- Closes the rear of a welded steel box under a beam. The box houses a lever that takes the end-of-travel blow of a heavy swing.
- Datum: the lever's upright pivot, held in the beam's bottom plate above and in the box's floor below. These are 108 mm apart, face to face.
- Two side walls, 20 mm thick, splay outward by 8.5° toward the front. Their rear outer corners are 217 mm apart and 38.5 mm behind the pivot.
- The beam's underside is 303 mm wide here. The floor's rear edge will be cut to suit this part.
- While the buffers are squeezed, the pivot is pushed sideways with up to 37 kN, either way. The floor must not shift under the beam.
- Weld spatter, dust, paint. 60 a year.

This plate does more than shut a hole. The pivot's lower end pushes the floor sideways, and something close by has to pass that push up to the beam. A plate set across the box, just behind the pivot, takes it in its own plane, where it is stiffest.

It is a plain rectangle of S355, 300 x 108 x 20 mm, laser-cut. The height is the gap. The width could be anything from 217 mm up. At 300 it runs out 41 mm past each side wall, which gives long welds to beam and floor, and it still stays under the beam.

Even if the whole 37 kN went through it, the shear would be 37,000 / (300 x 20) = 6 MPa. Thinner plate would carry that, but 20 mm matches the side walls and can be cut from the same sheet. Its outline is chamfered 0.5 mm on both faces, for hands and paint.

The model, in OpenSCAD:

```openscad
// Stop back. x runs across the box, y is up from mid-height, and z points forward to the pivot, which stands at z = 58.5; z = 0 is the rear face.

$fn = 96;

EDGE_BREAK = 0.5;  // chamfer on the open cut edges of pieces that are too large to tumble, for hands and paint
LEVER_Z = 612;
CHEEK_T = 20;
STOP_BACK_W = 300;
BEAM_Z = 720;
STOP_H = BEAM_Z - LEVER_Z;

width = STOP_BACK_W;
height = STOP_H;
t = CHEEK_T;

// A plate with its outline chamfered on its first and last face.
module broken_plate(width, height, t) {
    hull() {
        translate([-width / 2, -height / 2, EDGE_BREAK])
            cube([width, height, t - 2 * EDGE_BREAK]);
        translate([-width / 2 + EDGE_BREAK, -height / 2 + EDGE_BREAK, 0])
            cube([width - 2 * EDGE_BREAK, height - 2 * EDGE_BREAK, t]);
    }
}

broken_plate(width, height, t);
```
